A robotic thumb swings on a hinge, and the hinge itself turns round the palm on this part, which also houses the swing drive. Datum: turning axis = y, front toward -y.

- Bearing inner ring: 30 mm bore, y = -11 to -6. A wheel behind clamps it, with three M2 screws and two 2 mm dowels on 11 mm radius.
- Hinge axle: 4 mm, along z at x = 2.5, y = -22.5. The thumb's lugs stand 16.6 mm apart.
- Around the axle swings a 15 mm toothed sector, 4 mm wide.
- The thumb's bracket, 8.2 mm wide, swings with the sector until its middle line stands at 105° from +x toward -y; this part must stop it at 105.5°.
- Its worm lies along y at x = -7.4, in bronze guides of 7 mm (near) and 4.5 mm (far).
- The motor, 12 mm, screws in from behind by an M9 × 0.5 nose; its face at y = -12.3.
- A fixed key, 3 mm wide from 18 mm radius outward, reaches y = -15 and must stop the disc after 70°.
- A cable with a flat plug, 8 × 2.9 mm, comes forward out of a 10 mm sleeve, which ends at y = -12, x = 3.7, z = -7.6 and is put in after the plug has passed this part.
- The palm's opening is 39.7 mm.
- 12 N at 110 mm; swing torque 2 N m. 2,000 a year.

One piece has to be a bearing journal, a gear housing and a hinge. Die casting in A380 forms the sector's slot, the cable's notch and the hollow behind with cores, and leaves only fits and holes to cut.

The spigot is cast with 0.4 mm of stock and turned down on the mill to 30.01 mm, a light press in the ring. It ends 0.15 mm short of the ring's back, so the wheel clamps the ring and not the spigot. The worm's bore is cut from the same side.

In front, a 39 mm disc closes the palm's opening. A crescent rises from it to y = -29.7 round the worm and its far guide, whose seat ends at y = -28.8. The hinge lug is 16.2 mm wide and so has 0.2 mm of play at each side between the thumb's lugs.

The stop is a track 2 mm deep in the back face, swept over 79.5°. The 3 mm key takes up about 9.5° of it, which leaves 70°.

CAD program (CadQuery, mm):

```python
"""Thumb disc."""

import math
import cadquery as cq

DRAFT = 0.7  # degrees, on castings
PIN = 2  # hardened dowels, m6
AXLE = 4
LEAD_IN = 0.3  # the chamfer at the mouth of a reamed hole
PITCH = {2: 0.4, 3: 0.5, 9: 0.5}  # M9 x 0.5 is the motors' nose
MODULE = 0.5
SECTOR_TEETH = 28
WORM_D = 5.8
CENTRES = (WORM_D + MODULE * SECTOR_TEETH) / 2
SECTOR_W = 4
SECTOR_ROOM = MODULE * (SECTOR_TEETH / 2 + 1) + 0.2
WORM_NEAR, WORM_FAR, FAR_SEAT = 4.3, 4.3, 4.5
SEAT_D = 7
GUIDE_L = 2
GUIDE_FLANGE_T = 0.4
GUIDE_SET_BACK = 0.1
SEAT_EDGE = 5.2  # from the worm's middle: the wall beside the near guide begins square here, so that the guide's seat has no feather edge
NEAR_JOURNAL_L = 2.3
KNOCK_OUT = 1.5
WASHER_T = 0.6
BARREL_END = GUIDE_L + 1.2
NOSE_D, NOSE_L, SPOT_D, SPOT_STOCK = 9, 3, 12.5, 0.3
LOCK_AT = 2.1
LOCK_TOP = 8.2
DISC_D = 39
DISC_FACE, DISC_BACK = -16.5, -13.4
SWING_X = 2.5
SWING_Y = -22.5
CRESCENT = [(0, -29.7), (12, -29.7, 3), (17, -24.2, 6), (19.1, -21, 3), (19.3, DISC_FACE + 0.5), (0, DISC_FACE + 0.5)]  # radius, y
HORN_X = -3  # the crescent's flank, which stops the swing
HINGE_R = 3.4
HINGE_HALF = 8.1
RING_BORE = 30
RING_W = 5
RING_SHOULDER = 32.4
RING_GRIP = 0.01
RING_NIP = 0.15
RING_FRONT = -11
WHEEL_SCREWS, WHEEL_DOWELS, WHEEL_SCREW_R = (108, 4, -108), (86, -18), 11
NOTCH_TOP = -8.4
STOP_DEPTH = 2
STOP_SWEEP = 79.5
X, Y, Z = cq.Vector(1, 0, 0), cq.Vector(0, 1, 0), cq.Vector(0, 0, 1)
FAR = 60  # past the edge of any small piece


def polar(radius, angle):
    return radius * math.cos(math.radians(angle)), radius * math.sin(math.radians(angle))


def bore(at, along, d, depth, kind="drill", more=0):
    """A hole's solid. more: the thread's depth in a tapped hole, else the diameter of the countersink."""
    r = (d - PITCH[d]) / 2 if kind == "tap" else d / 2
    floor = [(r, depth), (0, depth + (0 if kind == "flat" else 0.6 * r))]
    if kind == "tap":
        mouth = [(d / 2, 0), (d / 2, more), (r, more)]
    else:
        mouth = [(more / 2, 0), (r, more / 2 - r)] if more else [(r, 0)]
    hole = cq.Workplane("XZ").polyline([(0, 0), *mouth, *floor]).close().revolve()
    place = cq.Location(cq.Plane(origin=cq.Vector(at), normal=along))
    return cq.Workplane(obj=hole.val().moved(place))


def outline(corners, plane="XY", offset=0):
    """A closed outline through corners (u, v) or (u, v, radius), of which the first is sharp."""
    line = cq.Workplane(plane).workplane(offset=offset).moveTo(*corners[0])
    for before, here, after in zip(corners, corners[1:], [*corners[2:], corners[0]]):
        p = cq.Vector(*here[:2])
        if len(here) == 2:
            line = line.lineTo(p.x, p.y)
            continue
        r = here[2]
        a, b = (cq.Vector(*before[:2]) - p).normalized(), (cq.Vector(*after[:2]) - p).normalized()
        half = a.getAngle(b) / 2
        start, end = p + a * (r / math.tan(half)), p + b * (r / math.tan(half))
        middle = p + (a + b).normalized() * (r / math.sin(half) - r)
        line = line.lineTo(start.x, start.y).threePointArc((middle.x, middle.y), (end.x, end.y))
    return line.close()


def belt(circle, corners, plane="XY", offset=0):
    """A closed outline that runs anticlockwise round a circle (u, v, radius) and on through the corners."""
    u, v, r = circle

    def tangent(corner, side):
        du, dv = corner[0] - u, corner[1] - v
        return math.atan2(dv, du) + side * math.acos(r / math.hypot(du, dv))

    def on(angle):
        return u + r * math.cos(angle), v + r * math.sin(angle)

    a, b = tangent(corners[-1], 1), tangent(corners[0], -1)
    turn = (b - a) % math.tau
    line = cq.Workplane(plane).workplane(offset=offset).moveTo(*on(a)).threePointArc(on(a + turn / 2), on(b))
    for corner in corners:
        line = line.lineTo(*corner)
    return line.close()


def post(at, way, d, length, angle=1.5):
    """A round boss or cored hole that narrows from its root."""
    end = d / 2 - length * math.tan(math.radians(angle))
    return cq.Workplane(obj=cq.Solid.makeCone(d / 2, end, length, cq.Vector(at), way))


MOTOR_FACE = WORM_NEAR + NEAR_JOURNAL_L + WASHER_T + NOSE_L  # from the worm's middle
SWING_WORM = (SWING_X - CENTRES, SWING_Y, 0)
RING_BACK = RING_FRONT + RING_W
SPIGOT_END, SPIGOT_STOCK, HOLLOW_FLOOR = RING_BACK - RING_NIP, 0.4, SWING_Y + MOTOR_FACE + SPOT_STOCK


def disc_hollow():
    """Cored from behind: the spigot's inside less the bosses for the wheel's screws and dowels, the worm's bore, pockets under the crescent, and the stop key's track."""
    hollow = post((0, HOLLOW_FLOOR, 0), Y, 27.2, 11, -1)
    boss = belt((WHEEL_SCREW_R, 0, 2.5), [(16, -3), (16, 3)], "XZ", 14).extrude(-12, taper=1.5)
    for angle in WHEEL_SCREWS + WHEEL_DOWELS:
        hollow = hollow.cut(boss.rotate((0, 0, 0), (0, -1, 0), angle))
    hollow = hollow.union(post((SWING_WORM[0], HOLLOW_FLOOR + 0.5, 0), -Y, 5, 15, 1))
    for side in (1, -1):
        hollow = hollow.union(post((-8, HOLLOW_FLOOR + 0.5, side * 8), -Y, 4, 14.3, 2))
    groove = outline([(16.3, DISC_BACK + 0.5), (16.45, DISC_BACK - 6.2), (17.85, DISC_BACK - 6.2), (18, DISC_BACK + 0.5)])
    hollow = hollow.union(groove.revolve(120).rotate((0, 0, 0), (0, 1, 0), 120))
    relief = outline([(17, DISC_BACK + 0.5), (17, DISC_BACK - STOP_DEPTH), (20.5, DISC_BACK - STOP_DEPTH), (20.6, DISC_BACK + 0.5)])
    return hollow.union(relief.revolve(STOP_SWEEP).rotate((0, 0, 0), (0, 1, 0), 180 - STOP_SWEEP / 2))


def disc_openings():
    """Cored from the front: the sector's slot, and the notch for the thumb's lead."""
    left, half = SWING_X - SECTOR_ROOM, SECTOR_W / 2 + 0.3
    slot = outline([(left - 0.2, -half), (13, -half), (13, half), (left - 0.2, half)], "XZ", 32).extrude(-SWING_Y - SECTOR_ROOM - 32, taper=DRAFT)
    wall = [(left - 1, SEAT_EDGE), (SWING_X - math.sqrt(SECTOR_ROOM**2 - SEAT_EDGE**2), SEAT_EDGE), (SWING_X - 3.4, SECTOR_ROOM + 0.1), (left - 1, SECTOR_ROOM + 0.1)]
    slot = slot.cut(cq.Workplane("XY", origin=(0, SWING_Y, 0)).polyline(wall).close().extrude(FAR, both=True))
    slot = slot.cut(post((SWING_WORM[0], DISC_BACK, 0), -Y, SEAT_D - 0.2, 20, DRAFT))  # walls round both guides
    notch = outline([(-1.8, -22), (10.2, -22), (9.6, NOTCH_TOP, 1), (-1.2, NOTCH_TOP, 1)], "XZ", 32).extrude(-HOLLOW_FLOOR - 0.3 - 32, taper=DRAFT)
    return [slot, notch]


def cast_thumb_disc():
    horn = outline([(-25, -25), (HORN_X, -25), (HORN_X, 13, 4), (-0.6, 15.5, 2), (-0.2, 25), (-25, 25)], "XZ", 15).extrude(16, taper=3)
    crescent = outline(CRESCENT).revolve().intersect(horn)
    r = RING_BORE / 2 + SPIGOT_STOCK
    disc = outline([(0, DISC_FACE), (DISC_D / 2 - 0.05, DISC_FACE, 0.4), (DISC_D / 2, DISC_BACK), (RING_SHOULDER / 2 + 0.03, DISC_BACK), (RING_SHOULDER / 2, RING_FRONT + SPIGOT_STOCK),
                    (r + 0.1, RING_FRONT + SPIGOT_STOCK), (r, SPIGOT_END), (0, SPIGOT_END)]).revolve()
    hinge = belt((SWING_X, SWING_Y, HINGE_R), [(SWING_X + HINGE_R + 0.2, DISC_FACE + 0.3), (-4.4, DISC_FACE + 0.3), (-4.4, SWING_Y - 0.6)]).extrude(FAR, both=True)
    hinge = hinge.intersect(cq.Workplane("XZ", origin=(0, -16, 0)).rect(18, 2 * (HINGE_HALF + 0.08)).extrude(12, taper=DRAFT))
    disc = disc.union(crescent).union(hinge)
    for core in [disc_hollow(), *disc_openings()]:
        disc = disc.cut(core)
    return disc


# The worm's stepped bore, from the motor's spot face down to the thrust disc's floor
MOUTH = cq.Vector(*SWING_WORM) + Y * MOTOR_FACE
ROOM, SHOULDER = MOTOR_FACE + WORM_FAR, MOTOR_FACE - WORM_NEAR - GUIDE_L - GUIDE_SET_BACK + GUIDE_FLANGE_T
SWING_BORE = [
    bore(MOUTH + Y * 1.5, -Y, SPOT_D, 1.5, "flat"),
    bore(MOUTH, -Y, NOSE_D - PITCH[NOSE_D], SHOULDER, "flat"),
    bore(MOUTH, -Y, SEAT_D - 0.2, ROOM, "flat"),
    bore(MOUTH, -Y, FAR_SEAT - 0.2, ROOM + GUIDE_L, "flat"),
    bore(MOUTH, -Y, SEAT_D + 2 * LEAD_IN, SHOULDER),
    bore(MOUTH, -Y, FAR_SEAT + 2 * LEAD_IN, ROOM),
    bore(MOUTH, -Y, SEAT_D, ROOM - 0.5, "flat"),
    bore(MOUTH, -Y, FAR_SEAT, ROOM + GUIDE_L - 0.5, "flat"),
    bore(MOUTH, -Y, NOSE_D, NOSE_L + 0.2, "flat"),
]

# For the set screw at the motor's nose; it is reached through the stop key's track
LOCK = MOUTH - Y * LOCK_AT - X * LOCK_TOP
LOCK_WALL = LOCK_TOP - NOSE_D / 2

# Behind the hardened disc on which the worm's far end thrusts, for a punch that drives out the worm and its guides
BARREL_WALL = BARREL_END - GUIDE_L
BARREL_FLOOR = MOUTH - Y * (ROOM + GUIDE_L)

DISC_HOLES = [
    bore((-DISC_D / 2, LOCK.y, 0), X, 3 + 0.1, DISC_D / 2 + LOCK.x),
    bore(LOCK, X, 3, LOCK_WALL + 2.4, "tap", LOCK_WALL + 1.6),
    bore(BARREL_FLOOR - Y * (BARREL_WALL + 0.3), Y, KNOCK_OUT, BARREL_WALL + 0.6),
    *[bore((x, SPIGOT_END, z), -Y, 2, 6.5, "tap", 5.5) for x, z in (polar(WHEEL_SCREW_R, a) for a in WHEEL_SCREWS)],
    *[bore((x, SPIGOT_END, z), -Y, PIN, 5, "ream", PIN + 2 * LEAD_IN) for x, z in (polar(WHEEL_SCREW_R, a) for a in WHEEL_DOWELS)],
]
AIR = 0.6
HINGE_HOLE = bore((SWING_X, SWING_Y, HINGE_HALF + AIR), -Z, AXLE, 2 * HINGE_HALF + 1 + AIR, "ream", AXLE + 2 * (AIR + LEAD_IN))

disc = cast_thumb_disc()
r = (RING_BORE + RING_GRIP) / 2
disc = disc.cut(outline([(r, RING_FRONT), (19, RING_FRONT), (19, SPIGOT_END + 0.3), (r - 0.6, SPIGOT_END + 0.3), (r, SPIGOT_END - 0.3)]).revolve())
for hole in [*SWING_BORE, *DISC_HOLES, HINGE_HOLE]:
    disc = disc.cut(hole)

result = disc
```
